The oil reservoir is a trough folded from 3 mm mild steel, open at both ends. This job is the left end wall, 60 a year.

Datums are the trough's front face and underside. Its section is 850 mm deep and 500 mm high outside. The end is welded on; a removable lid lies over the top and doesn't hold it. Mineral oil, 800 kg/m³, stands up to 400 mm above the underside.

Two fittings go through this wall, held by ring nuts inside:
- a sight column on two M16 bolts, 100 mm from the front, 67.5 and 448.5 mm up, so that it spans the working levels of 115 and 400 mm
- an M22 drain cock, 400 mm from the front, as low as its 28 mm nut allows

Both seal against a flat outside face.

Everything here asks for a flat wall: the trough's end is flat, and both fittings seal on a plane. So it is one laser-cut plate, 850 x 500 mm, which covers the ends of the trough's sheet and is welded along them.

I take 3 mm S235, the same as the trough, so both edges of the weld heat alike. The top edge is free. An upright strip held only at the bottom would carry 0.00314 N/mm² x 400² / 6 = 84 N mm per mm of width, or 56 MPa. The welded sides relieve it further.

The sight column's holes are 16.5 mm and the cock's is 22.5 mm, each 0.5 mm over its thread. The cock sits 22 mm above the underside. Its nut then clears the trough's floor by 5 mm, and little oil stays behind when it is drained. The plate's corners are rounded to 3 mm, and it is powder coated.

CAD program (OpenSCAD, mm):

```openscad
// Reservoir end left, in the machine's coordinates: the trough's front face is at y = 1000 and its underside at z = 60.

$fn = 96;

THICK = 3;
BED_Y = [-790, 880];
RESERVOIR_Y = [BED_Y[1] + 120, 1850];
RESERVOIR_Z = [60, 560];
COCKS = [for (y = [1400, 1560]) [y, RESERVOIR_Z[0] + 22]];  // the first is in this end, the second in the right one
LEVEL_GAUGE = [1100, 318];
LEVEL_BOLTS = [-190.5, 190.5];

// [diameter, [y, z]]
holes = concat(
    [for (z = LEVEL_BOLTS) [16.5, [LEVEL_GAUGE[0], LEVEL_GAUGE[1] + z]]],
    [[22.5, COCKS[0]]]
);

module rectangle(us, vs, radius) {
    offset(r = radius) offset(delta = -radius)
        translate([us[0], vs[0]])
            square([us[1] - us[0], vs[1] - vs[0]]);
}

// The profile lies in (y, z), its thickness along x.
rotate([90, 0, 90])
    linear_extrude(height = THICK, center = true)
        difference() {
            rectangle(RESERVOIR_Y, RESERVOIR_Z, 3);
            for (hole = holes)
                translate(hole[1]) circle(d = hole[0]);
        }
```
